- 2,000 a year, for a small quadcopter flown outdoors in dry weather.
- Job: closes the power bay below and carries the electronics and top structure above.
- Datum: craft centre, x to the rear, in mm.
- Below: twelve M3 spacers at (±53.9, ±38.2), (±63.5, ±35.3), (±55.2, ±25.3).
- Above: six M3 standoffs at (-89, ±18.5), (-45, ±19.8), (45, ±19.8).
- Four rubber dampers button in at (±32.5, ±16); neck 6.2 across, groove 2 high.
- A radio case 47 × 23 is taped on at (-76, -1); a 7 mm square button sits at the tail, centred on x = 75.5.
- A capacitor rises from the board below at the centre. Supply and servo leads pass up near x = 45. Two 3.6 mm battery leads run underneath along the centre line and need strain relief near x = 64.
- Propeller discs of radius 63.5 turn about (±79, ±103.2).
- Load: about 8 N from above in a hard landing.

A power board and live leads lie close to this plate and a radio sits on it, so it should insulate and let radio waves through. Phenolic laminate does both at half the density of aluminium, and 8 N over six standoffs is a light load. The dampers' grooves fix the thickness at 2 mm.

It is routed from sheet, 181 mm long and 45 mm wide, with four lobes for the spacers. The lobes end 65.5 mm from the rotor axes, outside the discs.

A 24 × 18 mm window at the centre clears the capacitor. A stepped opening from x = 25.5 to 51.5 lets the leads through, and 2 mm or more of plate remains beside the damper holes. Two small slots at x = 64 leave a web 6.6 mm wide, round which a cable tie grips the battery leads. The nose has a further window and two long slots.

The model, in CadQuery:

```python
"""Main plate."""

import math
import cadquery as cq

DIAGONAL, MOTOR_X, ARM_SWEEP = 260, 79, 17
MOTOR_Y = math.sqrt((DIAGONAL / 2) ** 2 - MOTOR_X**2)
CORNERS = {"front left": (-1, -1), "rear left": (1, -1), "rear right": (1, 1), "front right": (-1, 1)}
SIDES = (-1, 1)
PLATE_T = 2
HALF_W = 22.5
NOSE_X = -102
MAIN_END = 79
M3_CLEAR = 3.2
ARM_BOLTS = [(69.5, -5), (69.5, 5), (81.5, 0)]  # from the motor along the arm, and across it
LOBE_END, LOBE_W, LOBE_ROOT = 65.5, 10, 44
STANDOFFS = [(x, s * y) for x, y in ((-89, 18.5), (-45, 19.8), (45, 19.8)) for s in SIDES]
DAMPERS = [(sx * 32.5, sy * 16) for sx in SIDES for sy in SIDES]
DAMPER_NECK = 6.2
LEAD_TIE_X, LEAD_TIE_SLOT_Y = 64, 4.2  # the battery lead's strain relief


def on_arm(along, across, sx=1, sy=1):
    """A point of the arm in that corner; across counts away from the craft's middle."""
    a = math.radians(ARM_SWEEP)
    return sx * (MOTOR_X - along * math.sin(a) + across * math.cos(a)), sy * (MOTOR_Y - along * math.cos(a) - across * math.sin(a))


SPACERS = [on_arm(*bolt, *corner) for corner in CORNERS.values() for bolt in ARM_BOLTS]


def rounded(corners):
    """A polygon of (x, y, corner radius)."""
    points = [(x, y) for x, y, _ in corners]
    sketch = cq.Sketch().polygon(points + points[:1])
    for x, y, radius in corners:
        if radius:
            sketch = sketch.reset().vertices(cq.selectors.NearestToPointSelector((x, y, 0))).fillet(radius)
    return sketch.reset()


def rounded_rect(length, width, radius):
    """A rectangle with rounded corners."""
    return cq.Sketch().rect(length, width).vertices().fillet(radius).reset()


def both_sides(half):
    return [(x, -y, r) for x, y, r in half] + half[::-1]


def lobes():
    """The plate's edge from the front arm's lobe to the rear arm's."""
    rear = [(LOBE_ROOT, HALF_W, 7), (*on_arm(LOBE_END, -LOBE_W), 3), (*on_arm(LOBE_END, LOBE_W), 3)]
    return [(-x, y, r) for x, y, r in reversed(rear)] + rear


flare = 66.5
outline = rounded(both_sides([(NOSE_X, HALF_W, 4), (-flare, HALF_W, 5), *lobes(), (flare, HALF_W, 5), (MAIN_END, HALF_W, 4)]))

plate = (
    cq.Workplane("XY")
    .placeSketch(outline)
    .extrude(PLATE_T)
    .faces(">Z")
    .workplane(origin=(0, 0, PLATE_T))
    .pushPoints(SPACERS + STANDOFFS)
    .hole(M3_CLEAR)
    .pushPoints(DAMPERS)
    .hole(DAMPER_NECK)
    .pushPoints([(-95.5, 0)])
    .placeSketch(rounded_rect(8, 27, 2.5))
    .cutThruAll()
    .pushPoints([(-75.5, -12.5), (-75.5, 12.5)])
    .slot2D(23, 3)
    .cutThruAll()
    # way for the autopilot's supply and the servo leads
    .pushPoints([(43.5, 0)])
    .placeSketch(rounded_rect(16, 28, 4))
    .cutThruAll()
    .pushPoints([(43.5 - 18 / 2, 0)])
    .placeSketch(rounded_rect(18, 20, 4))
    .cutThruAll()
    .pushPoints([(LEAD_TIE_X, s * LEAD_TIE_SLOT_Y) for s in SIDES])
    .slot2D(4.5, 1.8)
    .cutThruAll()
    # room for the distribution board's capacitor
    .pushPoints([(0, 0)])
    .placeSketch(rounded_rect(24, 18, 4))
    .cutThruAll()
)

result = plate
```
